Behind the 2 mm sheet face of an oven cabinet, this part takes the pull of the door's latch and leads it to a tie from the oven chamber. The latch pulls on an M8 stud, which is screwed in or out from the front to set the door and passes the sheet by a Ø9 hole. The tie is an M6 stud, 16.5 mm to the side of the M8 axis and 15 mm above it; its nut bears on the front of the sheet, and it needs 1 mm of play all round while the chamber is set. Forcing the handle pulls the M8 stud forward with up to 600 N. The tie has a shoulder 10 mm behind the sheet's rear face, which must not be touched. Yearly need: 1,200.

Stud and tie are 22.3 mm apart, so the pull bends whatever joins them, and 2 mm sheet alone would bow. I back it with a plate of S235 steel, 38 × 60 × 8, centred between the two axes and welded to the sheet.

Eight millimetres gives the M8 thread a full diameter of engagement, so the stud can be adjusted without a separate nut behind, and leaves 2 mm before the tie's shoulder. Across a hole the section is 30 × 8; 600 N × 22.3 mm gives 42 MPa there. The tie passes through a plain Ø8 hole, which is the 1 mm of play.

The outline and the tie's hole are laser-cut, the thread is drilled and tapped in a jig, and the plate is tumbled. It is powder-coated with the frame, with its thread masked.

The part in OpenSCAD (millimetres):

```openscad
// Keeper plate. Tapped M8, behind the frame's face; it leads the keeper's pull to the latch tie

$fn = 96;

MID_X = 430;
CHAMBER_W = 415;
WALL = 3;
OUT_W = CHAMBER_W + 2 * WALL;
BRACE_H = 25;
CORE_W = OUT_W + 2 * BRACE_H;
LATCH_X = 174;
KEEPER_PLATE = [38, 60];
KEEPER_PLATE_T = 8;
TIE_AF = 8;
TIE_RISE = 15;
TIE_HOLE = 8;  // room to set the chamber
TIE_X = MID_X - (CORE_W + TIE_AF) / 2;

tie = [LATCH_X - TIE_X, TIE_RISE];

module rounded_rectangle(size, r) {
    offset(r = r)
        square([size[0] - 2 * r, size[1] - 2 * r], center = true);
}

module plate() {
    linear_extrude(height = KEEPER_PLATE_T)
        difference() {
            translate(tie / 2)
                rounded_rectangle(KEEPER_PLATE, 2);
            circle(d = 8);
            translate(tie)
                circle(d = TIE_HOLE);
        }
}

plate();
```
